Design the rear wall of a supply box that stands, sheltered, beside a wheel washer. A sealed 240 W power supply inside must shed its heat.

Measured from the wall's middle:
- outside size 277 × 95 mm;
- floor and top are 3 mm sheet. Their edges are divided into 19 equal steps, and they hold the corners and every second step;
- the end walls, also 3 mm, meet this one in 7 equal steps and hold the second, fourth and sixth;
- the mains cord enters through an M16 gland at 116 mm toward the right and 25 mm down.

Provide at least 1400 mm² of ventilation, low and high, with no opening wider than 4 mm. Five a year.

Warm air needs a way in below and a way out above, so the vents form two rows, centred 22 mm below and 24 mm above the middle. Each row has 13 upright slots, 3 × 22 mm, at 15 mm pitch. Together they open about 1670 mm², and at 3 mm wide they keep fingers out.

The last slots stand 75 mm right of the middle. That leaves solid board round the 16.3 mm gland hole, where a tug on the mains cord is taken up.

The edges answer the neighbours. Ten notches along the top and ten along the bottom clear the steps held by top and floor. Three in each upright edge interlock with the end walls. Every notch is 3 mm deep and 0.3 mm wider than its step.

All of this lies in one plane, so a laser cuts it from 3 mm MDF in a single program. Varnish protects it against damp air.

CAD program (CadQuery, mm):

```python
"""Lower back."""

import cadquery as cq

PANEL_T, FINGER_PLAY = 3, 0.3
LOWER_BOX, LOWER_FINGERS = (277, 185, 95), (19, 13, 7)
GLAND_D = 16

VENTS = [(x, z) for x in range(-105, 76, 15) for z in (-22, 24)]
MAINS_LEAD = (116, -25)

width, _, height = LOWER_BOX
columns, _, rows = LOWER_FINGERS

# Floors and tops keep the corners; long walls keep them against the ends.
long_notches = [
    ((k + 0.5) * width / columns - width / 2, side * height / 2)
    for k in range(0, columns, 2)
    for side in (-1, 1)
]
end_notches = [
    (side * width / 2, (k + 0.5) * height / rows - height / 2)
    for k in range(1, rows, 2)
    for side in (-1, 1)
]

sheet = (
    cq.Workplane("XY")
    .box(width, height, PANEL_T, centered=(True, True, False))
    .pushPoints(long_notches)
    .rect(width / columns + FINGER_PLAY, 2 * PANEL_T)
    .cutBlind(PANEL_T)
    .pushPoints(end_notches)
    .rect(2 * PANEL_T, height / rows + FINGER_PLAY)
    .cutBlind(PANEL_T)
    .pushPoints([MAINS_LEAD])
    .circle((GLAND_D + 0.3) / 2)
    .cutBlind(PANEL_T)
    .pushPoints(VENTS)
    .slot2D(22, 3, 90)
    .cutBlind(PANEL_T)
)

result = sheet
```
